- Lower plate of a six-rotor drone's hub. It joins six arm roots, four landing legs and the belly shell. Datum: hub centre, x along arm 1, y to the nose.
- Roots lie on top every 60°. Each is 49 mm wide from radius 50 and has M3 threads at radii 56, 91 and 126, 21 mm either side of its centreline, and 4 mm locating pegs at radii 62 and 120.
- Leg flanges below have M3 threads at (±83, ±64), (±113, ±50) and (±113, ±78).
- Six M3 screws at radius 100, under the roots, hold the shell up to this plate.
- Four 6 mm hoses and three thin leads rise through the centre. Two 7.5 mm power leads rise at y = -109.
- Loads: up to 1.2 kN in its plane from each root; 221 N upward from each leg in a hard landing.
- Room: 280 x 290 mm, its corners cut by lines 147 mm from the centre, square to rays at 29° from x.
- Spray mist. 300 a year.

The main load lies in the plane, so a thin flat plate does the work. Bending from the legs is to be tested. Across one root, less two screw holes, (49 - 6.8) x 2.5 mm carries 1.2 kN at about 11 MPa. I take 2.5 mm 6061: it also gives an M3 thread five turns, enough for the shell's light screws without loose nuts under the roots.

Everything is a through cut, so it is laser-cut, then tapped at the six shell holes and anodised against the mist. The outline, 272 x 260 mm, follows the outer screws and keeps at least 8 mm from any leg hole's centre to the edge.

The pegs get 4.2 mm holes and set each arm's direction; the screws get 3.4 mm and only clamp. A 34 mm centre hole passes the hoses and leads. The power leads have their own 40 x 22 mm oval, sized for a rubber grommet, since a cut edge would chafe them. The centre hole's edge, left bare, would chafe the hoses and thin leads too, as the hoses bend out to the roots just above it. So after anodising I have 107 mm of rubber edging strip glued round it, slotted for 2.5 mm sheet and without a metal core, so that it bends to the hole's 17 mm radius; with 2 mm of rubber inside the hole, 30 mm stays open for them.

The model, in build123d:

```python
"""Centre plate."""

import math
from build123d import *

ARMS = 6
ARM_STEP = 360 / ARMS
M3_CLEAR = 3.4
ROOT_SCREWS = (56, 91, 126)
ROOT_SCREW_Y = 21
ROOT_PEGS, PEG = (62, 120), (4, 2)  # under each root; they locate it on the centre plate
PLATE_T = 2.5  # aluminium, about as stiff as 3 mm of carbon laminate
PLATE_CORNERS = [(50, 130, 10), (116, 91, 14), (136, 50, 14)]
PLATE_HOLE_D = 34  # a rubber edging strip, glued on after anodising, leaves 30 open
OVAL_Y, OVAL = -113, (40, 22)
CUP_R = 100
LEG_X = 101
LEG_Y = 64
LEG_SCREWS = [(-18, 0), (12, 14), (12, -14)]


def polar(r, degrees, y=0.0):
    """The point r along and y beside a ray at that angle."""
    c, s = math.cos(math.radians(degrees)), math.sin(math.radians(degrees))
    return r * c - y * s, r * s + y * c


def four(x, y):
    return [(x, y), (-x, y), (-x, -y), (x, -y)]


def both_sides(half):
    """A clockwise outline from its right half, listed from +y to -y."""
    return [*half, *((-x, y, r) for x, y, r in reversed(half))]


def all_round(quarter):
    return both_sides([*quarter, *((x, -y, r) for x, y, r in reversed(quarter))])


def outline(corners, inset=0.0, plane=Plane.XY):
    """A closed wire through clockwise corners (x, y, radius), moved inward by inset."""
    runs = []
    for before, (x, y, r), after in zip([corners[-1], *corners], corners, [*corners[1:], corners[0]]):
        p = Vector(x, y)
        a, b = (p - Vector(*before[:2])).normalized(), (Vector(*after[:2]) - p).normalized()
        na, nb = Vector(a.Y, -a.X), Vector(b.Y, -b.X)
        mitre, turn = (na + nb) / (1 + na.dot(nb)), 1 if a.cross(b).Z < 0 else -1
        centre, arc = p + mitre * r * turn, r * turn - inset
        runs.append([centre - n * arc for n in (na, mitre.normalized(), nb)] if r else [p + mitre * inset])
    runs = [[plane.from_local_coords(p) for p in run] for run in runs]
    edges = []
    for run, following in zip(runs, [*runs[1:], runs[0]]):
        edges += [Edge.make_three_point_arc(*run)] if len(run) == 3 else []
        edges.append(Edge.make_line(run[-1], following[0]))
    return Wire(edges)


def root_screws():
    return [(x, s * ROOT_SCREW_Y) for x in ROOT_SCREWS for s in (1, -1)]


def hub_screws():
    return [polar(x, k * ARM_STEP, y) for k in range(ARMS) for x, y in root_screws()]


def cup_places():
    return [polar(CUP_R, k * ARM_STEP) for k in range(ARMS)]


def leg_screws():
    return [(sx * (LEG_X + x), sy * LEG_Y + y) for sx, sy in four(1, 1) for x, y in LEG_SCREWS]


with BuildPart() as plate:
    with BuildSketch():
        add(Face(outline(all_round(PLATE_CORNERS))))
        Circle(PLATE_HOLE_D / 2, mode=Mode.SUBTRACT)
        with Locations((0, OVAL_Y)):
            SlotOverall(*OVAL, mode=Mode.SUBTRACT)
        with Locations(*hub_screws(), *leg_screws()):
            Circle(M3_CLEAR / 2, mode=Mode.SUBTRACT)
        with Locations(*(polar(x, k * ARM_STEP) for k in range(ARMS) for x in ROOT_PEGS)):
            Circle(PEG[0] / 2 + 0.1, mode=Mode.SUBTRACT)
        with Locations(*cup_places()):
            Circle(1.5, mode=Mode.SUBTRACT)
    extrude(amount=PLATE_T, dir=(0, 0, 1))

result = plate.part
```
